- Ties together the free ends of three planet pins in a small gearbox, and keeps the planets on them.
- Pins: 3 mm, hardened, at 9.6 mm radius from the gear axis, 120° apart. Their other ends are fixed in a plate, whose face is 5.2 mm in front of the datum.
- In front: the planets' 6 mm washers. Datum: the plane where their play ends.
- Behind: a fixed floor 2.5 mm from the datum, in a pocket 28 mm across. The assembly floats 0.2 mm either way.
- Through the middle: an 8 mm rotor nose, turning eight times as fast.
- Load: 72 N a pin at peak, midway between ring and plate, on all three pins the same way round. Nothing but the pins holds the ring.
- Greased; 1,500 a year.

Only the pins hold the ring, and their loads all push the same way round, so it moves with them and the plate takes the whole 72 N. The ring keeps the pins' ends square. That takes a couple of at most 72 × 2.6² / (2 × 5.2) = 47 N mm a pin, and at the edges of a 3 × 1.9 mm hole 6 × 47 / (3 × 1.9²) is about 26 MPa. Mild steel is ample, and a flat shape needs no turning: I laser-cut the outside and the bore from 2 mm sheet, grind it to 1.9 mm, drill and ream the three holes in a jig with the plate's hole pattern, and tumble off the burrs. A reamer would follow a laser-cut hole that is out of place, and the ring would then bend the pins.

The thickness of 1.9 mm leaves 0.6 mm to the floor, of which the float takes 0.2. The outside is 25.4 mm, 1.3 mm clear of the pocket all round. With a 13 mm bore each pin hole has 1.6 mm of metal inside and outside it, and the rotor's nose has 2.5 mm of room.

The holes are 2.98 mm, so the ring presses onto the pins and needs no screws or rivets, for which there would be no height.

CAD program (CadQuery, mm):

```python
"""First carrier ring. Its rear face is at z = 0; its front face, at z = 1.9, lies on the datum."""

import cadquery as cq

PIN_PRESS = 0.02
BUSH = (3, 6, 4)
MODULE = 0.4
SUN_Z = 12
PLANET_Z = 36
PLANETS = 3
ORBIT = MODULE * (SUN_Z + PLANET_Z) / 2
FIRST_PIN_D = BUSH[0]
FIRST_CARRIER_D = 25.4
CARRIER_RING_T, CARRIER_RING_BORE = 1.9, 13

result = (
    cq.Workplane("XY")
    .circle(FIRST_CARRIER_D / 2)
    .circle(CARRIER_RING_BORE / 2)
    .polarArray(ORBIT, 0, 360, PLANETS)
    .circle((FIRST_PIN_D - PIN_PRESS) / 2)
    .extrude(CARRIER_RING_T)
)
```
